At each end of a servo rotor's magnets we need a ring that closes the magnet rows and gives the balancing machine metal to drill away.

The ring presses on a 30.06 mm shaft seat, pushed forward from the rear. It lies against a laminated core 30 mm long, whose magnets reach 71.3 mm across their crowns. A thin steel sleeve, 71.6 mm bore and 34 mm long, then slides on from the front over ring, magnets and second ring, and is bonded. It must not catch on a magnet. The front end has at most 4 mm of length to spare.

Magnet flux must not be shorted at the ends. Top speed is 3,000 rpm. Both ends should use the same piece, 40,000 a year.

Steel would short the magnets' flux at their ends, so the ring is aluminium. It is a flat piece, blanked from 3 mm strip; the bore is then turned to 30 mm for the press fit.

The outside is 71.45 mm. That is 0.15 mm more than the magnets' crowns, so the sleeve rides on the rings, and 0.15 mm less than the sleeve's bore, which leaves room for adhesive. With 3 mm at each end the rotor is 36 mm long, and the 34 mm sleeve laps 2 mm on to each ring.

One face has 0.4 mm chamfers, at the bore and at the rim. Both rings go on with that face forward. The bore's chamfer then leads the ring on to the shaft, and the rim's leads the sleeve, which comes from the front, over each ring in turn.

The part in CadQuery (millimetres):

```python
"""Balance ring."""

import cadquery as cq

CORE_SEAT_D = 30
BALANCE_D, BALANCE_T, BALANCE_LEAD = 71.45, 3, 0.4  # it stands over the magnets, and leads the sleeve on to them


def ring(bore, outside, length):
    """A plain ring that stands on z = 0."""
    return cq.Workplane("XY").circle(outside / 2).circle(bore / 2).extrude(length)


balance = ring(CORE_SEAT_D, BALANCE_D, BALANCE_T).faces(">Z").edges().chamfer(BALANCE_LEAD)

result = balance
```
